Tilts a small camera behind the dome of an underwater vehicle, in dry air. Origin on the tilt axis, which runs along x; y points aft, z up.

- Camera: 17 g, board 32 x 32 mm centred on the origin, its rear face at y = 5. Four holes on a 28 mm square take 2.2 x 6.5 tapping screws. A plug 5 wide and 10 high stands 6 mm out behind, at x = -8.
- Drive: a servo horn from x = 19.5 to 23, with a 7 mm round boss and a 4 mm wide arm that reaches 9 mm aft. An M2 screw enters along the axis from the camera's side.
- The servo's nose begins at x = 23.5, and a bulkhead stands at y = 28.
- Swing 45 degrees each way; the servo stalls at 0.18 N m.
- Two a year.

The horn must drive the cradle without slip, and the camera has to sit across the axis. That makes an L: a 3 mm back plate for the board and a 5 mm cheek for the horn. Printed in PA12 it is one piece, and two a year would never repay a mould.

The cheek fills x = 18 to 23, half a millimetre short of the servo. A pocket with 0.2 mm of play takes the horn's boss and arm, so the stall torque goes through the arm's sides and the M2 screw only clamps. The 1.5 mm left under the pocket carries the screw's head.

Four bosses hold the board 3 mm off the plate. Boss and plate together give the screws 6 mm to bite in. A window behind the plug leaves room for it and its lead.

The plate's rear corners swing at a radius of about 21 mm, well inside the 28 mm to the bulkhead.

The model, in OpenSCAD:

```openscad
// Camera cradle.

$fn = 96;
eps = 0.01;

PRINT_PLAY = 0.2;
SERVO_X = 34.3;
SPLINE_TOP = 13.8;
HORN_D = 7;
HORN_L = 7;
HORN_W = 4;
HORN_TOP = SPLINE_TOP + 1;
CHEEK_X = 18;
CHEEK_T = 5;
CAMERA_Y = 5;
CAMERA_W = 32;
CAMERA_PITCH = 28;

half = CAMERA_W / 2 + 2;
back = CAMERA_Y + 3;
plate_t = 3;

module rounded(r) {
    offset(r = r) offset(delta = -r) children();
}

module horn(play = 0) {
    circle(HORN_D / 2 + play);
    hull()
        for (x = [0, HORN_L])
            translate([x, 0]) circle(HORN_W / 2 + play);
}

module plate() {
    translate([0, back + plate_t, 0])
        rotate([90, 0, 0])
            linear_extrude(plate_t)
                rounded(3)
                    translate([-half, -half])
                        square([half + CHEEK_X + CHEEK_T, 2 * half]);
}

// rounded at the free end, square where it meets the plate
module cheek() {
    translate([CHEEK_X, 0, 0])
        rotate([90, 0, 90])
            linear_extrude(CHEEK_T)
                hull() {
                    rounded(4)
                        polygon([[back + 1, -12], [back + 1, 12], [-6, 6], [-6, -6]]);
                    polygon([[back + 1, -12], [back + 1, 12], [0, 0]]);
                }
}

module at_camera_holes() {
    for (x = [-1, 1], z = [-1, 1])
        translate([x * CAMERA_PITCH / 2, CAMERA_Y, z * CAMERA_PITCH / 2])
            rotate([-90, 0, 0])
                children();
}

// origin on the tilt axis
difference() {
    union() {
        plate();
        cheek();
        at_camera_holes() cylinder(r = 2.5, h = back - CAMERA_Y + eps);
    }

    at_camera_holes()
        translate([0, 0, -eps])
            cylinder(d = 1.7, h = back - CAMERA_Y + plate_t + 2 * eps);

    // the camera's plug
    translate([-8, back, 0])
        cube([10, 8, 14], center = true);

    // the servo's horn keys into this pocket
    translate([SERVO_X - HORN_TOP, 0, 0])
        rotate([90, 0, 90])
            linear_extrude(CHEEK_T)
                horn(PRINT_PLAY);

    translate([CHEEK_X - eps, 0, 0])
        rotate([0, 90, 0])
            cylinder(d = 2.4, h = CHEEK_T + 2 * eps);
}
```
